- The shell of a drone's pressure housing: keeps battery and electronics dry at 50 m, 0.5 MPa outside.
- Outside: 110 mm across, to fit existing saddles; 308 mm between the flanges of two end caps.
- End caps, both alike: a plug of 107.0 mm reaches 20 mm in, with a neck of 108.0 mm over the first 5.8 mm. Two O-rings of 2.5 mm cord sit on 103.2 mm grooves that start 8 and 13.6 mm in, and need about 20% squeeze.
- Six radial M3 screws hold each cap, 4 mm from the tube's end.
- A relief valve lets inner pressure rise to 0.07 MPa over the outside.
- A battery can of 106.8 mm slides in and sheds its heat through the wall.
- Salt water outside. Light weight matters, as the craft flies.
- 25 a year.

Heat, sea pressure and weight together suggest aluminium. I bore 6061-T6 tube of 110 × 3 mm down to 107 mm: a 1.5 mm wall, with 0.1 mm all round the battery for grease. With 268 mm between the plugs, the Windenburg-Trilling formula puts buckling at 1.67 MPa, over three times the load.

Drawn tube isn't round enough to seal on, so each end is bored to 107.2 mm. Over the grooves that leaves 2.0 mm for a 2.5 mm cord, a squeeze of 20%. The first 6 mm are opened to 108.2 mm, so the O-rings pass the screw holes uncut, and a 1.5 mm taper then presses them in.

The mouth is 0.9 mm thick, and 0.6 mm at its chamfered end. At depth the caps push with 0.5 × π/4 × 110² = 4.8 kN; on that end face it makes 23 MPa. Inner pressure loads each screw with about 105 N. Anodising protects the outside.

The model, in FreeCAD:

```python
"""Dry tube."""

import math
import FreeCAD as App
import Part
from FreeCAD import Vector

HOUSING_L = 320
TUBE_D, TUBE_WALL, SEAL_BORE = 110, 1.5, 107.2
MOUTH_BORE, MOUTH_L, LEAD_IN = 108.2, 6, 1.5  # wide enough for the O-rings to pass the screw holes uncut
CAP_FLANGE = 6
CAP_PLUG = 20
CAP_SCREW = 4
CAP_SCREWS = 6
TUBE_L = HOUSING_L - 2 * CAP_FLANGE
CLEAR = {2.2: 2.4, 2.5: 2.9, 3: 3.4, 4: 4.5, 10: 10.5}


def aim(at, way):
    return App.Placement(Vector(*at), App.Rotation(Vector(0, 0, 1), Vector(*way)))


def ring(diameter, count, start=0):
    return [(diameter / 2 * math.cos(a), diameter / 2 * math.sin(a)) for a in (math.radians(start + 360 * k / count) for k in range(count))]


def pegs(places, d, start, end):
    """A cylinder along the z of each place."""
    peg = Part.makeCylinder(d / 2, end - start, Vector(0, 0, start))
    return [peg.transformed(p.toMatrix()) for p in places]


def turned(points):
    """A revolve about z from (radius, z) corners."""
    corners = [Vector(x, 0, z) for x, z in points]
    section = Part.Face(Part.makePolygon(corners + corners[:1]))
    return section.revolve(Vector(0, 0, 0), Vector(0, 0, 1), 360)


def cap_screws(z, r):
    return [aim((x, y, z), (x, y, 0)) for x, y in ring(2 * r, CAP_SCREWS)]


r, bore, seal = TUBE_D / 2, TUBE_D / 2 - TUBE_WALL, SEAL_BORE / 2
end = [(r, 0), (MOUTH_BORE / 2 + 0.3, 0), (MOUTH_BORE / 2, 0.3), (MOUTH_BORE / 2, MOUTH_L), (seal, MOUTH_L + LEAD_IN), (seal, CAP_PLUG + 1), (bore, CAP_PLUG + 2)]
shell = turned(end + [(x, TUBE_L - z) for x, z in end[::-1]])
shell = shell.cut(pegs(cap_screws(CAP_SCREW, r) + cap_screws(TUBE_L - CAP_SCREW, r), CLEAR[3], -2 * TUBE_WALL, 1))

result = shell
Part.show(result)
```
